Users pull this cover off a 200 V motor to change its power cable, so it is both the plug's shell and the cable's anchor. From the line of its two M2.5 screws, 20.6 mm apart, the flat seat on the motor runs from 11.2 mm ahead to 7 mm to the rear; a contact carrier, 10.8 mm wide and 11.5 high over the gasket's upper face, fills the inside from 4 ahead to 4.9 behind, and room over the seat is 20 mm. The 7 mm cable leaves forward through a rubber bush that grips a 1.8 mm wall round a 9 mm hole, with an 11 mm outer rim and, inside, a crimped ring of 10.4 mm; resin then fills the shell. A gasket 15 mm wide and 1 thick needs 20% squeeze; splashes, 20,000 a year.

The shell insulates live contacts, so it is moulded in flame-resistant, glass-filled PBT. Everything opens downward except the cable's hole, which takes one slide.

Inside, it is 11.4 mm wide, enough for carrier and crimped ring. With 1.6 mm walls the neck is 14.6 across and passes between the screw heads. The ceiling lies at 11.5, where the carrier stops, and the roof at 13.1. The nose wall is 1.8 for the bush. The hole's middle is 5.7 mm up, so the 11 mm rim just clears the gasket's level.

The screws press on a foot 4 mm thick that widens from 17.4 to 27 mm. Under it, two rails 0.8 mm high and 15.6 apart stand on the motor beside the gasket. They set the squeeze at 20% and take the screws' force, so the rubber can't be crushed. The tail ends at 6.9, inside the seat.

The part in CadQuery (millimetres):

```python
"""Hood."""

import math
import cadquery as cq

DRAFT = 1  # degrees, on the moulded walls
CLEARANCE = {1.6: 1.8, 2: 2.4, 2.5: 2.9, 3: 3.4, 4: 4.5}
HOOD_NOSE = -11
HOOD_TAIL = 6.9
HOOD_H = 13.1
HOOD_NOSE_H = 12.6
HOOD_RIDGE = -2.5
NECK_W, WING_W, FOOT_NOSE_W, FOOT_BEND, FOOT_T = 14.6, 27, 17.4, -1.5, 4
SCOOP_R, HOOD_CORNER, HOOD_EDGE, FOOT_EDGE = 3.1, 2.2, 1, 0.5
HOOD_SCREW = 2.5
HOOD_SCREW_SPAN = 20.6
HOOD_SCREWS = [(0, HOOD_SCREW_SPAN / 2), (0, -HOOD_SCREW_SPAN / 2)]
HOOD_WALL, OUTLET_HIGH = 1.6, 5.7
GASKET_ROOM = 15.6
RAIL_H = 0.8  # the hood stands on two rails beside the gasket, which set its squeeze
BUSH_HOLE = 9
BUSH_NECK_H = 1.8


def rise(run, angle):
    return run * math.tan(math.radians(angle))


def polygon(points):
    return cq.Sketch().polygon([*points, points[0]])


def both_sides(points):
    """A half outline at +y, and its mirror image."""
    return [*((x, -y) for x, y in points), *reversed(points)]


def hood_foot():
    return (
        polygon(both_sides([(HOOD_NOSE, FOOT_NOSE_W / 2), (FOOT_BEND, WING_W / 2), (HOOD_TAIL, WING_W / 2)]))
        .vertices(">>X[1]").fillet(2 * SCOOP_R).reset()
        .vertices("<X").fillet(1).reset()
        .vertices(">X").fillet(HOOD_CORNER).reset()
    )


def hood_roof(drop):
    """All that lies above the roof, which falls toward the nose, or above a ceiling so far under it."""
    roof = (
        polygon([(HOOD_NOSE, HOOD_NOSE_H - drop), (HOOD_RIDGE, HOOD_H - drop), (HOOD_TAIL, HOOD_H - drop), (HOOD_TAIL, 2 * HOOD_H), (HOOD_NOSE, 2 * HOOD_H)])
        .vertices(">>X[1]").fillet(HOOD_H).reset()
    )
    return cq.Workplane("XZ").placeSketch(roof).extrude(WING_W, both=True)


def roof_edges(body, low):
    """The edges around the roof that lie above a height, without those across the ridge."""
    return body.edges().filter(
        lambda e: e.BoundingBox().zmin > low and math.dist((e.Center().x, e.Center().y), (HOOD_RIDGE, 0)) > 2
    )


def hood_room():
    front, rear = HOOD_NOSE + BUSH_NECK_H, HOOD_TAIL - HOOD_WALL
    outline = cq.Sketch().rect(rear - front, NECK_W - 2 * HOOD_WALL).vertices().fillet(0.5).reset()
    room = (
        cq.Workplane("XY", origin=((front + rear) / 2, 0, 0))
        .placeSketch(outline)
        .extrude(HOOD_H, taper=DRAFT)
        .cut(hood_roof(HOOD_WALL))
    )
    return roof_edges(room, OUTLET_HIGH).fillet(0.25)


back = rise(FOOT_T, DRAFT) + 0.05  # the body stands just inside the foot's edge

# a neck for the cable, and two wings behind the screws
body = (
    polygon(both_sides([(HOOD_NOSE + back, NECK_W / 2), (SCOOP_R, NECK_W / 2), (SCOOP_R, WING_W / 2 - back), (HOOD_TAIL - back, WING_W / 2 - back)]))
    .vertices("(<Y or >Y) exc >X").fillet(1.2).reset()
    .vertices("<X").fillet(1.2).reset()
    .vertices(">X").fillet(HOOD_CORNER).reset()
    .vertices(cq.selectors.BoxSelector((SCOOP_R - 0.1, -NECK_W / 2 - 1, -1), (SCOOP_R + 0.1, NECK_W / 2 + 1, 1)))
    .fillet(SCOOP_R).reset()
)
hood = (
    cq.Workplane("XY", origin=(0, 0, FOOT_T - FOOT_EDGE))
    .placeSketch(body)
    .extrude(HOOD_H, taper=DRAFT)
    .cut(hood_roof(0))
)
hood = roof_edges(hood, HOOD_NOSE_H - 0.1).fillet(HOOD_EDGE)

foot = (
    cq.Workplane("XY")
    .placeSketch(hood_foot())
    .extrude(FOOT_T, taper=DRAFT)
    .faces(">Z").edges().fillet(FOOT_EDGE)
)
rails = (
    cq.Workplane("XY")
    .placeSketch(hood_foot().rect(WING_W, GASKET_ROOM, mode="s"))
    .extrude(-RAIL_H)
)
outlet = (
    cq.Workplane("YZ", origin=(HOOD_NOSE, 0, OUTLET_HIGH))
    .circle(BUSH_HOLE / 2)
    .extrude(BUSH_NECK_H + 1)
)
screws = (
    cq.Workplane("XY", origin=(0, 0, -RAIL_H))
    .pushPoints(HOOD_SCREWS)
    .circle(CLEARANCE[HOOD_SCREW] / 2 + rise(FOOT_T, DRAFT))
    .extrude(RAIL_H + FOOT_T)
)

result = hood.union(foot).union(rails).cut(hood_room()).cut(outlet).cut(screws)
```
